We need 400 a year of the part that holds the forearm's gearmotor on the left of a desktop robot arm. The gearmotor weighs 0.56 kg and reacts with up to 4 N m; it is 36 mm round at its face, with a 22 mm pilot 2 mm high and four M3 threads, 6 mm deep, on a 28 mm circle. Its axis lies level, 82 mm above the turntable and square over the waist axis, and its face must stand 27.5 mm from the arm's middle, in line with a second gearbox opposite. On the inside a 42.3 mm square motor stands on the middle and ends 65 mm above the turntable, and moving screw heads come out to 19.7 mm; the turntable ends 51 mm out and offers M3 threads 26 mm before and behind the axis, 32.5 and 46 mm out, and slots for 3 mm dowels 18 mm before and behind it, 26 mm out.

Two gearboxes on one line call for a square angle between face and foot, which a fold in sheet does not give reliably. I mill the bracket from solid 6061: a 5 mm upright, 60 mm wide, on a 5 mm foot that reaches 27 mm out.

Its inner face stands 23.5 mm from the middle, 2.3 mm clear of the square motor. A recess 42 mm wide and 1 mm deep in the outer face takes the gearbox, with a 22.05 mm bore for the pilot. The 4 mm left there lets an M3 × 8 screw from inside reach 4 mm into the gearbox, and its 3 mm head still clears the moving screws by 0.8 mm.

Four foot screws take the torque: 4 N m over 52 mm is 77 N on each pair. The two dowels are pressed into 6 mm deep holes in the underside, below the upright. One top corner is clipped by 12 mm.

The part in FreeCAD (millimetres):

```python
"""Left bracket. The origin lies on the gearmotor's axis, in the inner face; x points to the rear, y up and z out to the gearmotor."""

import math
import FreeCAD as App
import Part
from FreeCAD import Vector


def polar(length, angle, origin=(0, 0)):
    return origin[0] + length * math.cos(math.radians(angle)), origin[1] + length * math.sin(math.radians(angle))


def circle_of(diameter, count, first=0):
    return [polar(diameter / 2, first + k * 360 / count) for k in range(count)]


SHOULDER_HEIGHT = 105
EDGE = 0.3  # edge break and lead-in
M3_CLEAR = 3.4
DOWEL = 3
DOWEL_HOLE_DEPTH = 6
TABLE_Z = 19
TABLE_T = 4
TABLE_TOP = TABLE_Z + TABLE_T
AXIS_HEIGHT = SHOULDER_HEIGHT - TABLE_TOP
PILOT_D = 22
FACE_SCREWS = circle_of(28, 4, 45)
BRACKET_WIDTH, BRACKET_T, BRACKET_CROWN, BRACKET_CLIP = 60, 5, 24, 12
FOOT_LENGTH = 27
FOOT_T = 5
RECESS_D, RECESS_DEPTH = 42, 1
FOOT_SCREWS = [(x, reach) for x in (-26, 26) for reach in (9, 22.5)]  # along the bracket, and out from its inner face
FOOT_DOWELS = [(x, BRACKET_T / 2) for x in (-18, 18)]  # they put both gearboxes on one axis


def rounds(part, diameter):
    """The circular edges of one diameter."""
    return [e for e in part.Edges if isinstance(e.Curve, Part.Circle) and abs(e.Curve.Radius - diameter / 2) < 1e-4]


PILOT_BORE = PILOT_D + 0.05


def bracket_outline(hand):
    """The upright about the gearmotor's axis; hand is the side of its clipped corner."""
    half = BRACKET_WIDTH / 2
    points = [(-half, -AXIS_HEIGHT), (half, -AXIS_HEIGHT), (half, BRACKET_CROWN - BRACKET_CLIP), (half - BRACKET_CLIP, BRACKET_CROWN), (-half, BRACKET_CROWN)]
    return [(hand * x, y) for x, y in points][::hand]


def make_right_bracket():
    points = [Vector(x, y, 0) for x, y in bracket_outline(1)]
    upright = Part.Face(Part.makePolygon(points + points[:1])).extrude(Vector(0, 0, BRACKET_T))
    foot = Part.makeBox(BRACKET_WIDTH, FOOT_T, FOOT_LENGTH, Vector(-BRACKET_WIDTH / 2, -AXIS_HEIGHT, 0))
    bracket = upright.fuse(foot).removeSplitter()

    bracket = bracket.cut(Part.makeCylinder(PILOT_BORE / 2, BRACKET_T))
    bracket = bracket.cut(Part.makeCylinder(RECESS_D / 2, RECESS_DEPTH, Vector(0, 0, BRACKET_T - RECESS_DEPTH)))
    rims = [max(rounds(bracket, d), key=lambda e: e.CenterOfMass.z) for d in (RECESS_D, PILOT_BORE)]
    bracket = bracket.makeChamfer(EDGE, rims)

    for x, y in FACE_SCREWS:
        bracket = bracket.cut(Part.makeCylinder(M3_CLEAR / 2, BRACKET_T, Vector(x, y, 0)))
    up = Vector(0, 1, 0)
    for x, reach in FOOT_SCREWS:
        bracket = bracket.cut(Part.makeCylinder(M3_CLEAR / 2, FOOT_T, Vector(x, -AXIS_HEIGHT, reach), up))
    for x, reach in FOOT_DOWELS:
        base = Vector(x, -AXIS_HEIGHT, reach)
        bracket = bracket.cut(Part.makeCylinder(DOWEL / 2, DOWEL_HOLE_DEPTH, base, up))
        bracket = bracket.cut(Part.makeCone(DOWEL / 2 + EDGE, DOWEL / 2, EDGE, base, up))
    return bracket


right = make_right_bracket()
result = right.mirror(Vector(0, 0, 0), Vector(1, 0, 0))
Part.show(result)
```
